- Joins the slim stud of a swivel to the tube that holds a desk pen. It is in full view and should carry the tube's line down to the stud.
- Datum: the stud's collar face, tube upward.
- Stud: M3 × 0.5, 5.8 mm long, on a 4.4 mm collar. The ball's centre is at −6.1.
- Tube: its lower end at +9.5, 8.5 mm outside and 7 mm inside. The bore is free for 18 mm.
- The swivel's cup, 8.2 mm across with its rim 3.1 mm above the ball's centre, must stay clear when the socket tilts to 68°.
- Load: 10 N sideways, 72.5 mm above the datum. The user also twists the socket.
- 10,000 a year.

A plain taper does the visible job: 4.7 mm at the collar, just wider than it, growing to 8.5 mm flush with the tube. The cone stays off the cup at full tilt because it starts 6.1 mm from the ball's centre, while the cup's rim reaches only 5.1 mm from it.

The tube goes over a peg 8 mm long and 6.95 mm across. That leaves 0.025 mm a side for retaining compound, and the length resists the tube's bending. The peg's end is tapered to lead it in.

The blind M3 hole is threaded 6.7 mm deep, 0.9 mm more than the stud, so the faces meet before the thread runs out. Thread locker keeps a twist of the socket from unscrewing it. At the narrow end the 725 N mm from the side push gives under 100 MPa, which free-cutting brass carries.

The peg is turned first. The piece is then held on it for the taper and thread, and gilded.

The model, in FreeCAD:

```python
"""Socket cone."""

import FreeCAD as App
import Part
from FreeCAD import Vector

DRILL_POINT = 0.3
LEAD_IN, RUN_OUT, RUN_OUT_D = 0.4, 1.2, 3.3  # the taper at the peg's end; the clearance at the thread's mouth
STUD_M = 3
STUD_L = 5.8
CONE_L = 9.5
CONE_D = 4.7
TUBE_D = 8.5
TUBE_BORES = [(7, 0), (9.3, 19), (10.3, 33.5), (10.5, 38)]  # the tube's bores as (diameter, height over its lower end); the peg fits the first
PEG_L, PEG_PLAY = 8, 0.05  # the cone's peg is bonded in the tube
PEG_D = TUBE_BORES[0][0] - PEG_PLAY
STUD_HOLE = STUD_M, 2.5, STUD_L + 0.9, STUD_L + 1.8


def half(*points):
    """A half section through (diameter, z) points, to revolve about Z."""
    outline = [Vector(d / 2, 0, z) for d, z in points]
    return Part.Face(Part.makePolygon(outline + outline[:1]))


def tapped(m, drill, thread_depth, drill_depth):
    """Half section of a blind tapped hole that ends in the drill's point."""
    return half((0, 0), (m, 0), (m, thread_depth), (drill, thread_depth), (drill, drill_depth), (0, drill_depth + DRILL_POINT * drill))


peg = CONE_L + PEG_L
cone = (
    half((0, 0), (CONE_D, 0), (TUBE_D, CONE_L), (PEG_D, CONE_L), (PEG_D, peg - 2 * LEAD_IN), (PEG_D - LEAD_IN, peg), (0, peg))
    .revolve(Vector(0, 0, 0), Vector(0, 0, 1), 360)
    .cut(tapped(*STUD_HOLE).revolve(Vector(0, 0, 0), Vector(0, 0, 1), 360))
    .cut(Part.makeCylinder(RUN_OUT_D / 2, RUN_OUT))
    .removeSplitter()
)

result = cone
Part.show(result)
```
